- Forms one upper flank of a 2 kW spotlight's housing and carries a tilt pivot.
- Datum: tilt axis at the housing's centre; x outward, y up, z along the beam.
- End covers: inner faces at z = ±105. Their outline runs through (77, 143), (126, 76) and (126, −95), with 28 mm corners and a 1.5 mm rim turned in over this part. 4.2 mm tapping screws at (58, 133), (116, 58) and (116, −58).
- Tilt disc: 55 mm across, seated at x = 120.5. Three M5 screws on a 20 mm radius, the first straight up; pivot end up to 10 mm in diameter.
- Below: a groove 2.6 mm wide, centred on x = 119.5, floor at y = −72.3.
- Top: an air opening from x = 0 to 36.
- Inside: a shield at x = 109, up to y = ±65.
- Load: 28 N m of brake torque. Skin about 185 °C.
- 3,000 a year, two per spotlight.

The section is constant along the beam, so extrusion suits it: 6063 aluminium, sawn to 210 mm, drilled and painted black. Screw ports come with the section, so nothing is welded or tapped for the covers. Each port has a 3.3 mm bore and is open on one side, which spares the die a closed core.

The wall is 2 mm. The brake torque puts 28 N m / (3 × 20 mm) = 470 N on each disc screw, or 47 MPa of bearing on a 5 mm screw.

Round ribs stand 1.5 mm proud at 8 mm pitch and add about 14 % of cooling surface where they stand. They stop above and below the disc, which needs a flat seat. A 12 mm hole clears the pivot's end. The plain lower edge stands in the groove with 0.3 mm of play on each face. The section is the same from either end, so one piece fits both flanks.

The model, in CadQuery:

```python
"""Upper side."""

import math

import cadquery as cq

BODY_W, BODY_TOP, BODY_R = 126, 143, 28  # half width, height, corner radius
BODY = [(77, BODY_TOP), (BODY_W, 76)]
SHELL_L, WALL, INSET = 210, 2, 5.5  # the shell lies INSET inside the covers' rims
SIDE_X, SEAM_Y, MOUTH = BODY_W - INSET, -72, 36  # side face, seam of the sides, half the top opening
RIB_R, RIB_H, RIB_PITCH = 3, 1.5, 8
PORT_D = 3.3
UPPER_PORTS = [(58, 133), (116, 58), (116, -58)]


def outline(start_x, inset):
    """The right half of the body's outline, from start_x on the top down to the seam."""
    (top_x, top_y), (side_x, side_y) = BODY
    slope = math.atan2(top_y - side_y, side_x - top_x)
    r = BODY_R - inset
    nx, ny = r * math.sin(slope), r * math.cos(slope)
    # centres of the two corner arcs
    x1, y1 = top_x - BODY_R * math.tan(slope / 2), BODY_TOP - BODY_R
    x2, y2 = BODY_W - BODY_R, side_y - BODY_R * math.tan((math.pi / 2 - slope) / 2)
    return (
        cq.Workplane("XY")
        .moveTo(start_x, BODY_TOP - inset)
        .lineTo(x1, y1 + r)
        .tangentArcPoint((x1 + nx, y1 + ny), relative=False)
        .lineTo(x2 + nx, y2 + ny)
        .tangentArcPoint((x2 + r, y2), relative=False)
        .lineTo(BODY_W - inset, SEAM_Y)
    )


def filled(inset):
    return outline(MOUTH, inset).lineTo(MOUTH, SEAM_Y).close().extrude(SHELL_L / 2, both=True)


# two runs of ribs, both going down: one starts on the top, the other below the disc
rib_inset = INSET + RIB_R - RIB_H
path = outline(48, rib_inset).wire().val()
rib_points = [path.positionAt(n * RIB_PITCH / path.Length()).toTuple() for n in range(17)]
rib_points += [(BODY_W - rib_inset, -36 - n * RIB_PITCH, 0) for n in range(4)]
ribs = cq.Workplane("XY").pushPoints(rib_points).circle(RIB_R).extrude(SHELL_L / 2, both=True)

side = filled(INSET).union(ribs).cut(filled(INSET + WALL))

# screw ports (centre, direction of the open side)
for centre, facing in zip(UPPER_PORTS, (270, 180, 180)):
    port = cq.Workplane("XY", origin=(*centre, 0)).transformed(rotate=(0, 0, facing))
    tube = port.circle(PORT_D / 2 + WALL).extrude(SHELL_L / 2, both=True)
    bore = port.circle(PORT_D / 2).extrude(SHELL_L / 2, both=True)
    slit = port.polyline([(0, 0), (4, -2.3), (4, 2.3)]).close().extrude(SHELL_L / 2, both=True)
    side = side.union(tube).cut(bore).cut(slit)

# centre hole and screw holes of the disc
side_plane = cq.Workplane("YZ", origin=(SIDE_X, 0, 0))
side = side.cut(side_plane.circle(6).extrude(-2 * WALL))
side = side.cut(side_plane.polarArray(20, 0, 360, 3).circle(2.75).extrude(-2 * WALL))

result = side
```
